We want a fixed restriction, with no moving parts, to drop R134a from about 11 to 3 bar absolute before it enters a chiller's cooling coil. It should pass an estimated 3.4 g/s with the bath at 20 °C.

Positions in mm: x right of the cabinet's middle, y back from the front, z above the floor.

- Inlet: filter-drier outlet, bore 2.1, 12 deep, mouth at (-139.2, 310, 49.3), facing back.
- Outlet: tee socket, bore 2.1, 9 deep, mouth at (-128, 329, 470), facing back.
- The drier is a 20 mm cylinder lying along y. It is free from y = 237 to 290.
- A deck at z = 241 is open behind y = 387.
- A 6 mm pipe rises at x = -132.2, y = 399, from z = 217 to 493. You may bind to it.

Space beside the drier is tight. Design pressure is 20 bar; we build 1,500 a year.

A long, narrow tube does the work of an expansion valve at far lower cost. I take soft copper, 2 mm outside and 1 mm bore, 1.7 m long. That length is an estimate for 3.4 g/s and must be tested.

The route from drier to tee uses only about 0.67 m, so the rest is wound on the drier, where it takes almost no extra room. One turn of 11.2 mm radius is 70.4 mm long, and 14.75 turns hold 1.04 m. At 2.4 mm pitch they cover 35 mm of the cylinder, with 0.2 mm of play over it.

The last quarter turn is left out so that the tube leaves the winding upward, toward the tee. It then climbs through the deck's opening, 0.2 mm from the 6 mm pipe. Bound to that pipe, the thin tube cannot whip.

The other bends have 8 mm radius, four diameters, to keep the bore open. The ends enter their sockets by 10 and 9 mm for brazing.

The part in FreeCAD (millimetres):

```python
"""Capillary."""

import math
import FreeCAD as App
import Part
from FreeCAD import Vector

BASE_T = 2
FOOT_H = 20
FLOOR = FOOT_H + BASE_T
TANK_Y = 231
SPACER = (8, 4.3, 15)
COIL_R = 85
COIL_TOP = 465
COIL_IN = -128
COIL_Y = TANK_Y + COIL_R
RISER_Y = 399
COLD_TEE = Vector(COIL_IN, COIL_Y, COIL_TOP + 5)
CLIP_D = 20
CLIP_R = 12.3
CAPILLARY_R, CAPILLARY_PITCH, CAPILLARY_TURNS = CLIP_D / 2 + 1.2, 2.4, 14.75  # wound on the drier
DRIER_AT, DRIER_L = Vector(COIL_IN - CAPILLARY_R, 200, FLOOR + SPACER[2] + CLIP_R), 110
WINDING_AT = DRIER_AT + Vector(0, 86, CAPILLARY_R)
LOOP_Z = 190
CAPILLARY = (2, 0.5, 8, [DRIER_AT + Vector(0, DRIER_L - 10, 0), WINDING_AT + Vector(0, 42, -CAPILLARY_R),
                         WINDING_AT + Vector(18, 42, 0), WINDING_AT + Vector(18, 0, 0), WINDING_AT,
                         WINDING_AT + Vector(CAPILLARY_R, -CAPILLARY_PITCH * CAPILLARY_TURNS, 25),
                         Vector(COIL_IN, RISER_Y, LOOP_Z), Vector(COIL_IN, RISER_Y, COLD_TEE.z), COLD_TEE + Vector(0, 4, 0)],
             (4, Vector(0, -1, 0), CAPILLARY_R, CAPILLARY_PITCH, CAPILLARY_TURNS))


def swept(d, wall, edges):
    path = Part.Wire(edges)
    start = edges[0].valueAt(edges[0].FirstParameter)
    heading = edges[0].tangentAt(edges[0].FirstParameter)
    outer, inner = [path.makePipeShell([Part.Wire(Part.makeCircle(r, start, heading))], True, False)
                    for r in (d / 2, d / 2 - wall)]
    return outer.cut(inner)


def filleted_polyline(points, radius):
    edges, at = [], points[0]
    for before, corner, after in zip(points, points[1:], points[2:]):
        back, ahead = (before - corner).normalize(), (after - corner).normalize()
        half = back.getAngle(ahead) / 2
        setback = radius / math.tan(half)
        first, last = corner + back * setback, corner + ahead * setback
        middle = corner + (back + ahead).normalize() * (radius / math.sin(half) - radius)
        edges.append(Part.LineSegment(at, first).toShape())
        edges.append(Part.Arc(first, middle, last).toShape())
        at = last
    edges.append(Part.LineSegment(at, points[-1]).toShape())
    return edges


def tangent_arc(start, end, heading):
    """The arc that leaves start along the unit vector heading, and its heading at end."""
    chord = end - start
    along = chord * (1 / chord.Length)
    bisector = heading + along
    middle = start + bisector * (chord.Length / bisector.dot(bisector))
    return Part.Arc(start, middle, end).toShape(), along * (2 * heading.dot(along)) - heading


def winding_points(corners, winding):
    corner, axis, radius, pitch, turns = winding
    start = corners[corner]
    spoke = (start - corners[corner - 1]).normalize().cross(axis) * radius
    arcs = 2 * math.ceil(turns * (pitch + 4) / 2)
    return [start - spoke + App.Rotation(axis, 360 * n).multVec(spoke) + axis * (pitch * n)
            for n in (turns * (k + 1) / arcs for k in range(arcs))]


def wound_pipe(d, wall, radius, corners, winding):
    lead_in, lead_out = corners[:winding[0] + 1], corners[winding[0] + 1:]
    at, heading = lead_in[-1], (lead_in[-1] - lead_in[-2]).normalize()
    edges = filleted_polyline(lead_in, radius)
    for point in winding_points(corners, winding):
        arc, heading = tangent_arc(at, point, heading)
        edges.append(arc)
        at = point
    edges += filleted_polyline([at] + lead_out, radius)
    return swept(d, wall, edges)


result = wound_pipe(*CAPILLARY)
Part.show(result)
```
